This column carries the left end of a dispensing robot's cross beam and hides the wiring that climbs to it. Datum: middle of the foot on the inner face, y rearward, z up, in mm.

- Base: M6 slot nuts at y ±38, z 20 and 100; 5 mm dowels at (-30, 40), (30, 80).
- Beam: M6 threads at y 0 and 38, z 379 and 461; 5 mm dowels at (-22, 375.5), (-22, 464.5).
- Lead holes: 22 at (0, 60), 16 at (26, 420) and (19, 456), 12 at (-34, 392).
- Buffer: M4 at (-48, 440).
- Front cover: M4, 30 outward, z 405 and 435.
- Outer face, air box: M4 at (-26, 285), (29, 285), (19, 442), the last also the column's earth screw; M3 at (-50.5, 374), (-50.5, 454); lead at (-14, 432). Solenoid: M3 at (11, 357), (11, 373).
- Top at z 470, closed by a screwed lid.
- Load: 134 N down, 63 N sideways at z 420.
- 300 yearly.

Wiring inside and bolts through one wall call for a hollow section. I extrude it in 6063, 38 x 112 mm, saw it to 470 and anodise it. The earth screw's thread at (19, 442) is tapped after anodising, because the coat insulates.

The inner wall is 9 mm thick because it takes the M6 bolts and dowels. The outer wall is 5 mm. Front and rear are 9 mm, which gives the cover and lid screws their thread. With 63 N at z 420 and the upper bolts at z 100, the column leans 63 x 320³ / (3 x 70,000 x 385,000) = 0.03 mm.

Bolt heads go in through 13 mm holes in the outer wall and seat on the inner one, so the thin wall is never squeezed.

Of each dowel pair the upper has a reamed round hole. The lower stands in a slot 7 mm long that points at the upper, so the pair sets the angle without fighting over its spacing. Holes and slots are cut in one set-up, and the rest is drilled in a jig.

CAD program (build123d, mm):

```python
"""Left column."""

import math
from collections import namedtuple
from build123d import *

HALF = 280
BASE_Z = 20
SLOT_HEIGHTS = (20, 100)
PORT_HEIGHTS = (40, 80)
DUCT_D, LEAD_D, SENSOR_LEAD_D = 22, 16, 12  # holes for the harness, wide enough for its plugs
COLUMN_W, COLUMN_D, COLUMN_Y, TOP_Z = 38, 112, 276, 490
COLUMN_WALL, COLUMN_SKIN, BOLT_PITCH, PLUG_D, DOWEL_SLOT = 9, 5, 76, 13, 7
COLUMN_FRONT, COLUMN_OUT = COLUMN_Y - COLUMN_D / 2, HALF + COLUMN_W
BEAM_Z = 440
BEAM_PORTS = [(y, BEAM_Z + dz) for y in (276, 314) for dz in (-41, 41)]
BED = 10
SEAT_DEEP = 1
GAUGE = 28
RAIL_PITCH = 40
BLOCK_TOP = 16
BLOCK_HOLES = (20, 25)
BLOCK_AT = 39
MOTOR_HOLES = 47.14
BELT_MID = 10
CARRIAGE_L = 110
SCREW_SEAT = 20.5
FORK_W = 16
FORK_TIP = 7
FORK_BACK = 24
FORK_SLIDE = 10
GRIP_V = 3.7
GRIP_SEAT = 22
FLAG_SCREW_W = 22
FLAG_PITCH = 12
SENSOR_PAST, SENSOR_EARS = 78, 21
STOP_AT = (-20, 22)
HOUSING_Y = 206
X_CHEEK_TOP = 44
BOX_Y = 230
SOLENOID_Y, SOLENOID_Z, BOX_LEAD = 296, 385, (262, 452)
CHAIN_Y = 292
UP, DOWN, RIGHT, LEFT, BACK, FRONT = (0, 0, 1), (0, 0, -1), (1, 0, 0), (-1, 0, 0), (0, 1, 0), (0, -1, 0)
UNDER = (Align.CENTER, Align.CENTER, Align.MAX)
COARSE = {3: 0.5, 4: 0.7, 5: 0.8, 6: 1}
CLEARANCE = {3: 3.4, 4: 4.5, 5: 5.5, 6: 6.6}
COUNTERBORE = {3: 6, 4: 7.5, 5: 9.5}
DOWEL_L, DOWEL_FIT = {3: 8, 4: 10, 5: 16}, 0.02  # a dowel stands half in each piece: tight in one, free in the other


def facing(point, way, across=None):
    """A place at point, with its z along way."""
    return Plane(origin=point, z_dir=way, x_dir=across or (BACK if abs(way[0]) > 0.99 else RIGHT)).location


def seen(place, point):
    return tuple(round(c, 6) for c in (place * Pos(*point)).position)


def aimed(place, way):
    return tuple(round(c, 6) + 0 for c in Vector(seen(place, way)) - place.position)


def moved(spots, way, distance):
    return [tuple(Vector(spot) + Vector(way) * distance) for spot in spots]


def grid(xs, ys, z):
    return [(x, y, z) for x in xs for y in ys]


def both(*values):
    return [way * value for value in values for way in (-1, 1)]


Holes = namedtuple("Holes", "spots way d depth through tap seat ream lead", defaults=(True, None, None, False, 0))


def clear(m, depth, spots, way, sunk=0):
    return Holes(spots, way, CLEARANCE[m], depth, seat=(COUNTERBORE[m], sunk) if sunk else None)


def tapped(m, depth, spots, way, through=False, pitch=None):
    pitch = pitch or COARSE[m]
    return Holes(spots, way, round(m - pitch, 1), depth if through else depth + 2 * pitch, through, (m, pitch, depth))


def tight(d, spots, way, through=0):
    """Holes that hold dowels; through is the wall's thickness, if they pass it."""
    return Holes(spots, way, d - DOWEL_FIT, through or DOWEL_L[d] / 2 + 1.5, bool(through), ream=True, lead=0.3)


def free(d, spots, way, through=0):
    """Holes that slip over dowels."""
    return tight(d, spots, way, through)._replace(d=d + DOWEL_FIT)


def local(place, *holes):
    """Holes that are laid out on the machine, as the piece at that place has them."""
    back = place.inverse()
    return [h._replace(spots=[seen(back, spot) for spot in h.spots], way=aimed(back, h.way)) for h in holes]


def drill(holes):
    for h in holes:
        with Locations(*[facing(spot, h.way) for spot in h.spots]):
            for d, depth in filter(None, [(h.d, h.depth), h.tap and h.tap[::2], h.seat]):
                Cylinder(d / 2, depth, align=UNDER, mode=Mode.SUBTRACT)
            if h.lead:
                with Locations((0, 0, -h.seat[1] if h.seat else 0)):
                    Cone(h.d / 2, h.d / 2 + h.lead, h.lead, align=UNDER, mode=Mode.SUBTRACT)


class Drive(namedtuple("Drive", "name home travel pose motor idler rails rail_length speed")):
    """home: mid-travel on the rails' seat, x toward the motor. pose, motor and idler lie along u, the rails at v."""

    @property
    def carriage(self):
        return self.home * Pos(self.pose, 0, 0)

    @property
    def rail_spots(self):
        count = self.rail_length // RAIL_PITCH
        return grid([RAIL_PITCH * (k - (count - 1) / 2) for k in range(count)], self.rails, 0)

    @property
    def motor_spots(self):
        return grid([self.motor + u for u in both(MOTOR_HOLES / 2)], both(MOTOR_HOLES / 2), SEAT_DEEP)

    @property
    def sensor(self):
        return (self.travel / 2 + SENSOR_PAST, GAUGE, SEAT_DEEP)

    @property
    def sensor_spots(self):
        return grid([self.sensor[0]], [GAUGE + v for v in both(SENSOR_EARS / 2)], SEAT_DEEP)

    @property
    def sensor_lead(self):
        return (self.sensor[0] - 10, GAUGE + SENSOR_EARS / 2, SEAT_DEEP)

    @property
    def block_places(self):
        return grid(both(BLOCK_AT), self.rails, 0)

    @property
    def fork_pocket(self):
        """Middle, length and width of the pocket that guides the idler's fork."""
        return self.idler - (FORK_BACK - FORK_TIP) / 2, FORK_BACK + FORK_TIP + FORK_SLIDE, FORK_W + 0.2

    def bed_holes(self):
        return [tapped(3, BED - SEAT_DEEP, self.rail_spots, UP, True), tapped(5, BED, self.motor_spots, UP, True), tapped(3, BED, self.sensor_spots, UP, True)]

    def block_spots(self, top):
        return [(u + du, v + dv, top) for u, v, _ in self.block_places for du in both(BLOCK_HOLES[0] / 2) for dv in both(BLOCK_HOLES[1] / 2)]

    def carriage_holes(self, top):
        return [clear(3, top - BLOCK_TOP, self.block_spots(top), UP, top - SCREW_SEAT), clear(3, top - SCREW_SEAT, moved(GRIP_SPOTS, UP, top - SCREW_SEAT), UP, top - GRIP_SEAT),
                free(3, GRIP_DOWEL, DOWN, top - SCREW_SEAT), tapped(3, 6, FLAG_SPOTS, RIGHT)]


GRIP_SPOTS, GRIP_DOWEL = grid(both(11), [GRIP_V], SCREW_SEAT), [(0, GRIP_V, SCREW_SEAT)]
FLAG_SPOTS = grid([CARRIAGE_L / 2], [GAUGE + v for v in both(FLAG_PITCH / 2)], FLAG_SCREW_W)
X_SEAT = HOUSING_Y + X_CHEEK_TOP
X = Drive("x", facing((0, X_SEAT, BEAM_Z), FRONT, LEFT), 395, 0, 235.5, -249, both(GAUGE), 520, 400)


def handed(hand, spots):
    return [spot for spot in spots if spot[0] * hand > 0]


COLUMN_DOWELS = [(x, COLUMN_Y + y, BASE_Z + h) for x in both(HALF) for y, h in zip(both(30), PORT_HEIGHTS)]
DUCT = (COLUMN_Y, BASE_Z + 60)  # the harness passes here from the base into the left column
COLUMN_H = TOP_Z - BASE_Z
FOOT_BOLTS = [(x, COLUMN_Y + y, BASE_Z + h) for x in both(HALF) for y in both(BOLT_PITCH / 2) for h in SLOT_HEIGHTS]
BEAM_BOLTS = [(x, y, z) for x in both(HALF) for y, z in BEAM_PORTS]
BEAM_DOWELS = [(x, X_SEAT + 4, BEAM_Z + z) for x in both(HALF) for z in both(44.5)]
X_TENSION = (HALF, X_SEAT - BELT_MID, BEAM_Z)
X_STOP_SPOTS = [seen(X.home, (u, *STOP_AT)) for u in both(HALF)]
X_COVER_SPOTS = [(x, COLUMN_FRONT, BEAM_Z + z) for x in both(310) for z in both(15)]
COLUMN_CAP_SPOTS = grid(both(HALF + 24), [COLUMN_Y + y for y in both(COLUMN_D / 2 - COLUMN_WALL / 2)], TOP_Z)
BOX_LIP_SPOTS = [(-COLUMN_OUT, BOX_Y - 4.5, z) for z in (394, 474)]
BOX_BACK_SPOTS = [(-COLUMN_OUT, 250, 305), (-COLUMN_OUT, 305, 305), (-COLUMN_OUT, 295, 462)]
SOLENOID_SPOTS = [(-COLUMN_OUT, SOLENOID_Y - 9, SOLENOID_Z + z) for z in both(8)]
BEAM_LEADS = [(-HALF, 302, BEAM_Z), (-HALF, CHAIN_Y + 3, 476), (-HALF, X_SEAT - 8, BEAM_Z - GAUGE)]  # X motor, chain, X sensor


def column_place(hand):
    return Pos(hand * HALF, COLUMN_Y, BASE_Z)


def column_section(hand):
    with BuildSketch() as section:
        with Locations((hand * COLUMN_W / 2, 0)):
            RectangleRounded(COLUMN_W, COLUMN_D, 1.5)
        with Locations((hand * (COLUMN_W + COLUMN_WALL - COLUMN_SKIN) / 2, 0)):
            RectangleRounded(COLUMN_W - COLUMN_WALL - COLUMN_SKIN, COLUMN_D - 2 * COLUMN_WALL, 2, mode=Mode.SUBTRACT)
        with Locations(*[(0, y) for y in both(BOLT_PITCH / 2)]):
            Rectangle(5, 4, mode=Mode.SUBTRACT)
        with Locations((hand * COLUMN_W, 26)):
            Rectangle(2, 3, mode=Mode.SUBTRACT)
    return section.sketch


def plug_spots(hand):
    return [(hand * COLUMN_OUT, y, z) for _, y, z in handed(hand, FOOT_BOLTS + BEAM_BOLTS + [X_TENSION])]


def dowel_pairs(hand):
    return [handed(hand, spots) for spots in (COLUMN_DOWELS, BEAM_DOWELS)]


def dowel_slots(hand):  # the lower dowel of each pair stands in a slot that points at the upper one
    with BuildSketch(Plane.YZ) as slots:
        for (_, y, z), (_, upper_y, upper_z) in dowel_pairs(hand):
            with Locations((y - COLUMN_Y, z - BASE_Z)):
                SlotOverall(DOWEL_SLOT, 5 + DOWEL_FIT, rotation=math.degrees(math.atan2(upper_z - z, upper_y - y)))
    return slots.sketch


def column_holes(hand):
    out, inward = (hand, 0, 0), (-hand, 0, 0)
    holes = [Holes(plug_spots(hand), out, PLUG_D, COLUMN_SKIN), clear(6, COLUMN_WALL, handed(hand, FOOT_BOLTS + BEAM_BOLTS), inward),
             tapped(4, 7.2, handed(hand, X_COVER_SPOTS), FRONT)._replace(depth=8.2), tapped(3, 8, handed(hand, COLUMN_CAP_SPOTS), UP), tapped(4, 7.2, handed(hand, X_STOP_SPOTS), inward),
             free(5, [upper for _, upper in dowel_pairs(hand)], inward, COLUMN_WALL)]
    if hand > 0:
        return local(column_place(hand), *holes, clear(4, COLUMN_WALL, [X_TENSION], inward))
    return local(column_place(hand), *holes, Holes([(-HALF, *DUCT)], inward, DUCT_D, COLUMN_WALL), Holes(BEAM_LEADS[:2], inward, LEAD_D, COLUMN_WALL), Holes(BEAM_LEADS[2:], inward, SENSOR_LEAD_D, COLUMN_WALL, lead=0.5),
                 Holes([(-COLUMN_OUT, *BOX_LEAD)], out, 19, COLUMN_SKIN), tapped(3, 7, BOX_LIP_SPOTS, out), tapped(4, COLUMN_SKIN, BOX_BACK_SPOTS, out, True),
                 tapped(3, COLUMN_SKIN, SOLENOID_SPOTS, out, True))


hand = -1

with BuildPart() as piece:
    extrude(column_section(hand), COLUMN_H)
    extrude(dowel_slots(hand), COLUMN_WALL, dir=(hand, 0, 0), mode=Mode.SUBTRACT)
    drill(column_holes(hand))

result = piece.part
```
